An infrared emitter and a receiver sit side by side behind one dark window in the bow of a pool robot, and look for walls. Light that leaks straight from one to the other would drown the echo. This part prevents that.

- Datum: the face of the circuit board. The window's inner face is 6.3 mm in front of it.
- Both devices have 3 mm round lensed cases with a wider collar at the foot, up to 5.3 mm tall, at 2.7 mm either side of the centre.
- The last 1.6 mm before the window is a pocket of 11 × 6 mm. Behind that the housing is 16 × 11 mm.
- The distance from board to window varies by a tenth or two.
- Dry, 850 nm light, 60,000 a year.

Any gap at the window or the board is a path for stray light, and the distance between them varies. The part therefore has to be soft and a little too long. I make it 6.8 mm high for a space of 6.3 mm, so it is squeezed on average by 0.5 mm. A squeeze of 0.3 mm would not make it touch both faces every time: the space can grow by 0.2 mm, and the height of a pressed rubber part, taken across the mould's parting, can fall another 0.2 mm short, which would leave a gap of 0.1 mm. With 0.5 mm, the squeeze lies between 0.1 and 0.9 mm. Black EPDM is opaque at 850 nm and keeps its spring.

Each device gets a tunnel of its own, about 4 mm across, with 1.4 mm or more of rubber between the two along most of their length. At the foot the tunnels widen to 4.8 mm for the collars of the cases.

The front is 10.8 × 5.8 mm and enters the window's pocket with 0.1 mm a side, which centres it. The foot spreads to 12.2 × 7.2 mm to stand firmly on the board and to keep some wall round the wider holes.

It is pressed in a mould parted at the foot, with two pins for the tunnels.

CAD program (build123d, mm):

```python
"""Sensor hood. Black rubber, squeezed between the board and the window: emitter and receiver each look through a tunnel of their own, so that no light passes between them inside the cup."""

import math
from build123d import *

EYE_W, EYE_H, EYE_WALL, EYE_CUP = 14, 9, 1.8, 6
EYE_PANE, OPTIC_X, HOOD_SQUEEZE = 1.5, 2.7, 0.5  # emitter and receiver stand so far from the window's middle


def both_sides(half):
    """A whole outline from its right half."""
    return [*half, *[(-p[0], *p[1:]) for p in reversed(half)]]


def rounded(corners, grow=0.0):
    """The face inside anticlockwise corners (x, y, radius), grown all round."""
    arcs = []
    for k, (x, y, r) in enumerate(corners):
        here = Vector(x, y)
        come, go = (here - Vector(corners[k - 1][:2])).normalized(), (Vector(corners[(k + 1) % len(corners)][:2]) - here).normalized()
        turn = math.atan2(come.cross(go).Z, come.dot(go))
        way = math.copysign(1, turn)
        outs = [Vector(v.Y, -v.X) * way for v in (come, (come + go).normalized(), go)]
        centre = here - outs[1] * (r / math.cos(turn / 2))
        arcs.append([centre + out * (r + way * grow) for out in outs])
    return Face(Wire([edge for k, arc in enumerate(arcs) for edge in (Edge.make_line(arcs[k - 1][2], arc[0]), Edge.make_three_point_arc(*arc))]))


def oblong(w, h, r, x=0.0, y=0.0):
    return both_sides([(w / 2, -h / 2, r), (w / 2, h / 2, r)]) if not (x or y) else [(x + a, y + b, c) for a, b, c in oblong(w, h, r)]


def drafted(corners, *levels):
    """A prism whose outline has grown by so much at each level (z, grow)."""
    return Solid.make_loft([Pos(0, 0, z) * rounded(corners, grow).outer_wire() for z, grow in levels], ruled=True)


def turned(profile):
    """The solid of revolution of a closed profile (r, z)."""
    return Solid.revolve(Face(Wire.make_polygon([(r, 0, z) for r, z in profile])), 360, Axis.Z)


top, foot = EYE_WALL + EYE_CUP - EYE_PANE + HOOD_SQUEEZE, EYE_CUP - 1.8
outline = oblong(EYE_W - 3.2, EYE_H - 3.2, 1.5)
with BuildPart() as hood:
    add(drafted(outline, (0, 0.7), (2, 0.65), (foot, 0), (top, -0.03)))
    with Locations(*[(s * OPTIC_X, 0) for s in (-1, 1)]):
        add(turned([(0, 0), (2.4, 0), (2.38, 0.5), (2, 1), (1.93, top), (0, top)]), mode=Mode.SUBTRACT)  # for parts in the 3 mm (T-1) case

result = hood.part
```
